Above the air grille of a bench chiller, a panel closes the electrical bay and carries the controller, whose keys are pressed by finger; it must come off for service with deck and hoses in place, and show no screws. With x from the centre line, y back from the cabinet's front face and z up from the bench, it fits between wall edges at x ±78 and behind a deck lip (inner face y -0.6, lower edge z 544, deck underside z 558), and meets 4 mm pins that point inward from the walls (y 11, z 549.5) and a chassis lip (face y 19, top z 306) with screw holes at x ±25, z 298. The controller's bezel needs an opening of 130.2 × 83.5 mm centred at z 467.3, the grille below ends at z 310.5 and hooks in with two 16 × 1 mm tabs (x ±45, y 11, up to z 317), an M4 earth lead must reach the panel, and 400 are built a year.

The panel must hang securely yet come away without disturbing the deck, so it lifts on to the walls' pins from below. It is 1 mm DC01 steel, laser cut, folded and powder coated.

It is 155 mm wide, which leaves 0.5 mm at each wall. The bezel's opening leaves only 12.4 mm of face on either side, so both edges turn back 19 mm to stiffen those strips. These flanges also hold the forks: slots 4.5 mm wide, open at the top, that rise round the pins. The top edge reaches z 556, 12 mm behind the lip.

The lower edge turns back at z 311, with two 17 × 1.6 mm slots for the grille's tabs. From it a tongue 110 mm wide drops to z 290 against the chassis lip. Two screws through the tongue stop the panel sliding down, and the grille hides them. A 4 mm hole in the right flange takes the earth stud.

The model, in build123d:

```python
"""Front panel. It slides up behind the deck's lip on to two studs; two screws behind the grille hold its sill."""

from build123d import *

X, Y, Z = Vector(1, 0, 0), Vector(0, 1, 0), Vector(0, 0, 1)
SIDES = (-1, 1)
HALF_W = 105
DEPTH = 480
T, CHASSIS_T = 1, 1.5  # panels and chassis, each bent to an inside radius of its thickness
FOOT_H = 15
WALL_TOP = 556
SEAM, SEAM_X, SEAM_Z = 0.5, 78, 311
PANEL_X = SEAM_X - SEAM
RETURN = 19
SIDE_TOP = 295
TAB_IN = 11
TAB_W = 16
FRONT_FIX = 45
SOLE_SCREW = 18
M4_CLEAR = 4.5
TAP_CLEAR = 4.8
STUD_D = 4
PANEL_PIN_Y, PANEL_PIN_Z, FRONT_BOND_Z, SILL_W = 11, 549.5, 525, 110
INLET_Z = 330
BASE_Z = FOOT_H + T
CHASSIS_X = 98
SHELF_Z = 407
BULKHEAD_Y = 70
UNDER_SHELF = SHELF_Z - CHASSIS_T
POST_Y = 432
POST_SCREW_YS, LOW_SCREW_Z, HIGH_SCREW_Z = (POST_Y - 8, POST_Y + 8), BASE_Z + 14, SHELF_Z - 14
WALL_SCREW_YS, SHELF_SCREW_X, SILL_SCREW_X, SILL_SCREW_Z = (90, POST_Y), 74, 25, 298
CASING_FIX_X = 50
CASING_SCREW_Y = 86
BEZEL_Z = 467.3
BEZEL_CUT = (130.2, 83.5)


def at(point, axis=Z, x_dir=None):
    """The place of a piece whose own z axis points along axis."""
    return Plane(origin=point, x_dir=x_dir, z_dir=axis).location


def folded(points, way, length, t=T, radius=None):
    """Sheet bent at each corner of a line through its middle, and run out along way."""
    plane = Plane(points[0], z_dir=way)
    with BuildPart() as sheet:
        with BuildSketch(plane):
            with BuildLine():
                FilletPolyline(*[plane.to_local_coords(Vector(p)) for p in points], radius=radius or 1.5 * t)
            trace(line_width=t)
        extrude(amount=length, dir=way)
    return sheet.part


def pierce(places, d, reach=3):
    """Round holes through the sheet at each place."""
    with Locations(*places):
        Cylinder(d / 2, 2 * reach, mode=Mode.SUBTRACT)


TAPPERS = {
    "casing": [at((s * CASING_FIX_X, CASING_SCREW_Y, BASE_Z), -Z) for s in SIDES],
    "post foot": [at((s * CHASSIS_X, y, LOW_SCREW_Z), s * X) for s in SIDES for y in POST_SCREW_YS],
    "post head": [at((s * CHASSIS_X, y, HIGH_SCREW_Z), s * X) for s in SIDES for y in POST_SCREW_YS],
    "shelf": [at((s * SHELF_SCREW_X, BULKHEAD_Y, HIGH_SCREW_Z), -Y) for s in SIDES],
    "walls": [at((s * (HALF_W - SOLE_SCREW), y, FOOT_H), -Z) for s in SIDES for y in WALL_SCREW_YS],
    "sill": [at((s * SILL_SCREW_X, RETURN - T, SILL_SCREW_Z), -Y) for s in SIDES],
    "rear": [at((s * SHELF_SCREW_X, DEPTH, HIGH_SCREW_Z), Y) for s in SIDES],
}
EARTHS = {  # the first stud takes the supply's earth alone; the others take the bonding leads
    "Shelf-1": [*[at((*p, SHELF_Z), -Z) for p in ((-15, 435), (-65, 205), (45, 425), (76, 170))], at((-15, 460, UNDER_SHELF))],
    "Bulkhead-1": [at((20, BULKHEAD_Y + CHASSIS_T, FRONT_BOND_Z), -Y)],
    "Left wall-1": [at((TAB_IN - HALF_W, 215, SIDE_TOP))], "Right wall-1": [at((HALF_W - TAB_IN, 400, SIDE_TOP))],
    "Front panel-1": [at((PANEL_X, PANEL_PIN_Y, FRONT_BOND_Z), -X)], "Rear panel-1": [at((0, DEPTH, INLET_Z), -Y)],
}

half, y, low = PANEL_X, T / 2, SEAM_Z + T / 2
with BuildPart() as panel:
    add(folded([(s * (half - y), d, SEAM_Z + 2 * T) for s, d in ((-1, RETURN), (-1, y), (1, y), (1, RETURN))], Z, WALL_TOP - SEAM_Z - 2 * T))
    add(folded([(2 * T - half, *p) for p in ((y, low + 5), (y, low), (RETURN - 3 * T, low))], X, 2 * half - 4 * T))
    add(folded([(-SILL_W / 2, *p) for p in ((TAB_IN, low), (RETURN - y, low), (RETURN - y, SILL_SCREW_Z - 8))], X, SILL_W))
    with Locations((0, 0, BEZEL_Z)):
        Box(BEZEL_CUT[0], 4 * T, BEZEL_CUT[1], mode=Mode.SUBTRACT)
    with Locations(*[(s * FRONT_FIX, TAB_IN, low) for s in SIDES]):  # slots for the grille's tabs
        Box(TAB_W + 1, T + 0.6, 2 * T, mode=Mode.SUBTRACT)
    with BuildSketch(Plane((0, PANEL_PIN_Y, WALL_TOP), Z, X)):  # forks for the studs
        SlotCenterToCenter(2 * (WALL_TOP - PANEL_PIN_Z + 1), M4_CLEAR)
    extrude(amount=SEAM_X, both=True, mode=Mode.SUBTRACT)
    pierce(TAPPERS["sill"], TAP_CLEAR)
    pierce(EARTHS["Front panel-1"], STUD_D)

result = panel.part
```
